A robot's head turns on one drive and nods on another. This piece stands on the first and carries the second. Datum: the turning drive's output face, z up, x sideways, y back.

- Turning drive: output on z, with a 16 mm pilot and six M4 threads on a 30 mm circle, the first on x.
- Nodding drive: the same output, facing sideways at x = 31, with its axis at z = 60 and its first thread on z. Its body is 70 mm across and lies at x below 27; the heads of its screws stand out to x = 30.
- Each drive can give 57 N m at its peak, for instance when someone pushes the head.
- A round sleeve of 87 mm bore surrounds the neck up to z = 21. Three M3 screws hold it to this piece, through bosses that end at x = 39 and x = -24: one from the side at y = 0, z = 13, and two from the opposite side at y = ±12, z = 4.
- Cables rise through the middle of the turning drive.
- 100 a year.

Two output faces at right angles make an L: a foot on the turning drive and an upright beside the nodding one, both 8 mm thick. Both have a pilot bore of 16.1 mm, and the lower one also lets the cables up.

The sleeve sets the width. The upright's outer face is at x = 39, and a corner there must stay inside a radius of 43.5 mm. With a width of 38 mm the corner is at 43.4. Above the sleeve the upright widens to 42 mm and ends in a rounded top.

The head is light, so pushes decide the strength, and the motors' peaks limit them in two directions. Nodding bends the upright in its own plane: 57 N m over 8 × 38 mm is 30 MPa. Turning twists it, at about 80 MPa. A sideways push is the worst, as no drive gives way to it and it bends the upright across its 8 mm: 250 N against the top of the head, 228 mm above the root, makes 57 N m there and 140 MPa, under a third of 7075's yield strength. I mill it from 7075, which keeps both seats square, and anodise it. The sleeve's M3 threads are cut straight into the upright and the foot's end.

The part in CadQuery (millimetres):

```python
"""Neck bracket."""

import cadquery as cq

NECK = 60
NOD_FACE = 31  # output face of the neck pitch unit
PITCH = {2: 0.4, 2.5: 0.45, 3: 0.5, 4: 0.7, 5: 0.8, 6: 1, 8: 1.25, 10: 1, 14: 1}
CLEAR = {2: 2.4, 2.5: 2.9, 3: 3.4, 4: 4.5, 5: 5.5, 6: 6.6, 8: 8.4}
LEAD_IN = 0.5
SMALL = dict(out_pcd=30, out_bolt=4, out_holes=6, pilot=16)


def output_seat(body, plane, start, thickness):
    """Pilot bore and screw holes of a link on that unit's output."""
    seat = cq.Workplane(plane, origin=start)
    x, y, z = start
    return (
        body.copyWorkplane(seat)
        .circle((SMALL["pilot"] + 0.1) / 2)
        .cutBlind(thickness)
        .edges(cq.selectors.BoxSelector((x - 1, y - 1, z - 1), (x + 1, y + 1, z + 1)))
        .chamfer(LEAD_IN)
        .copyWorkplane(seat)
        .polarArray(SMALL["out_pcd"] / 2, 0 if plane == "XY" else 90, 360, SMALL["out_holes"])
        .circle(CLEAR[SMALL["out_bolt"]] / 2)
        .cutBlind(thickness)
    )


SLEEVE_SCREWS = ((NOD_FACE + 8, 13), (-24, 4))

front = (
    cq.Workplane("YZ", origin=(-30, 0, 0))
    .polyline([
        (19, 0), (19, NECK - 20), (21, NECK - 14), (21, NECK + 21),
        (-21, NECK + 21), (-21, NECK - 14), (-19, NECK - 20), (-19, 0),
    ])
    .close()
    .extrude(80)
    .edges("|X and >Z")
    .fillet(20)
)

bracket = (
    cq.Workplane("XZ")
    .polyline([
        (-24, 0), (NOD_FACE + 8, 0), (NOD_FACE + 8, NECK + 21),
        (NOD_FACE, NECK + 21), (NOD_FACE, 8), (-24, 8),
    ])
    .close()
    .extrude(21, both=True)
    .edges("|Y and >X and <Z")
    .fillet(3)
    .edges(cq.selectors.NearestToPointSelector((NOD_FACE, 0, 8)))
    .fillet(5)
    .intersect(front)
)
bracket = output_seat(bracket, "XY", (0, 0, 0), 8)
bracket = output_seat(bracket, "YZ", (NOD_FACE, 0, NECK), 8)

# Tapped holes; a blind one is drilled three pitches deeper.
wall = cq.Workplane("YZ", origin=(SLEEVE_SCREWS[0][0], 0, SLEEVE_SCREWS[0][1]))
end = cq.Workplane("YZ", origin=(SLEEVE_SCREWS[1][0], 0, SLEEVE_SCREWS[1][1]))
bracket = (
    bracket.copyWorkplane(wall)
    .circle(3 / 2)
    .cutBlind(-8)
    .copyWorkplane(end)
    .pushPoints([(12, 0), (-12, 0)])
    .circle(3 / 2)
    .cutBlind(6)
    .copyWorkplane(end)
    .pushPoints([(12, 0), (-12, 0)])
    .circle((3 - PITCH[3]) / 2)
    .cutBlind(6 + 3 * PITCH[3])
)

result = bracket
```
